This vertical shaft carries the hub on which a culture dish turns at 150 rpm. Heights are from the top face of the upper bearing, up positive.

- Two 6001 bearings (12 x 28 x 8): upper from -8 to 0, lower from -25 to -17. The shaft enters their housing from below, through a 25 mm lip at the top, with the upper bearing already on it. A wave spring, 1 mm when compressed, preloads the lower inner ring from beneath.
- Belt pulley, bore 12, from -46 to -30, M4 set screw at -42.
- Sensor flag under it, -48 to -46, keyed by a flat 5 mm from the axis.
- Hub, bore 12, blind at +26; underside at +10, M4 set screw at +16.

Peak torque is 1.05 N m. A hand may press 50 N down, 43 mm off the axis. Splashes of alcohol are possible. 300 a year.

The hand governs: 50 N at 43 mm is 2.15 N m, or 13 MPa in a 12 mm shaft. Size is therefore set by the bearings, and free-cutting stainless 303 is strong enough.

The shaft is 75 mm long, turned against the tailstock. A 16 mm neck between the upper bearing and the hub gives each a shoulder and passes the 25 mm lip.

Only the upper seat is a press fit, at 12.01 mm. Below it the shaft is 11.99, so the lower bearing slides and the wave spring can preload it. A groove 11.5 mm across takes a standard 12 mm circlip that holds the spring.

Two flats, 5 mm from the axis, are milled last: one for flag and pulley, one for the hub's screw. At peak torque a screw there sees 1.05 / 0.005 = 210 N, and its burr stays clear of the bore. The tip ends 1 mm short of the hub's blind end, so the hub sits on the neck.

CAD program (build123d, mm):

```python
"""Turntable spindle, hub end up. The solid's z = 0 is its lower tip, 50 below the upper bearing's top face; the height constants count from 28 below that tip."""

from build123d import *

JOURNAL = 12
BEARING_W = 8
SEAT_PRESS, JOURNAL_PLAY, SEAT_LEAD = 0.01, 0.01, 1  # the upper bearing is pressed onto its seat; the lower one slides under the wave spring
LOW_BEARING, HIGH_BEARING = 53, 70
SHOULDER_Z = HIGH_BEARING + BEARING_W
SPINDLE_Z = 28
FLAT_R = 5
FLAT_TOP = 48
CLIP_T = 1  # DIN 471, 12 mm
CLIP_Z = LOW_BEARING - 1 - CLIP_T
NECK_D = 16
HUB_Z = 88
TABLE_SPINDLE_TOP = 103


def outline(corners, plane=Plane.XY):
    """Polygon through (u, v), (u, v, radius) or (u, v, 0, chamfer)."""
    with BuildSketch(plane) as sketch:
        Polygon(*(c[:2] for c in corners), align=None)
        for u, v, *edge in corners:
            if any(edge):
                corner = sketch.sketch_local.vertices().sort_by_distance((u, v, 0))[0]
                fillet(corner, edge[0]) if edge[0] else chamfer(corner, edge[1])
    face = sketch.sketch.face()
    return face if face.normal_at().dot(plane.z_dir) > 0 else -face


def turned(*corners):
    """Half section of a round piece, from (diameter, z) corners."""
    return outline([(d / 2, *rest) for d, *rest in corners], Plane.XZ)


def slab(x, y, z, mode=Mode.ADD):
    """A box between three pairs of coordinates."""
    with Locations((sum(x) / 2, sum(y) / 2, sum(z) / 2)):
        Box(abs(x[1] - x[0]), abs(y[1] - y[0]), abs(z[1] - z[0]), mode=mode)


def journal():
    """Corners of the lower end, from the tip to the shoulder: a sliding fit with its DIN 471 groove, a lead-in and the press seat."""
    slide, seat, start, shoulder = JOURNAL - JOURNAL_PLAY, JOURNAL + SEAT_PRESS, HIGH_BEARING - SPINDLE_Z, SHOULDER_Z - SPINDLE_Z
    groove = [(d, CLIP_Z + dz - SPINDLE_Z) for d, dz in ((slide, 0), (11.5, 0), (11.5, CLIP_T + 0.1), (slide, CLIP_T + 0.1))]
    return [(slide, 0, 0, 0.5), *groove, (slide, start - SEAT_LEAD), (seat, start), (seat, shoulder), (NECK_D, shoulder, 0, 0.2)]


neck, top = HUB_Z - SPINDLE_Z, TABLE_SPINDLE_TOP - SPINDLE_Z
with BuildPart() as spindle:
    revolve(turned((0, 0), *journal(), (NECK_D, neck, 0, 0.2), (JOURNAL - 0.02, neck), (JOURNAL - 0.02, top, 0, 0.5), (0, top)), Axis.Z)
    slab((FLAT_R, JOURNAL), (-JOURNAL, JOURNAL), (0, FLAT_TOP - SPINDLE_Z), Mode.SUBTRACT)
    slab((FLAT_R, JOURNAL), (-JOURNAL, JOURNAL), (neck + 2, top), Mode.SUBTRACT)

result = spindle.part
```
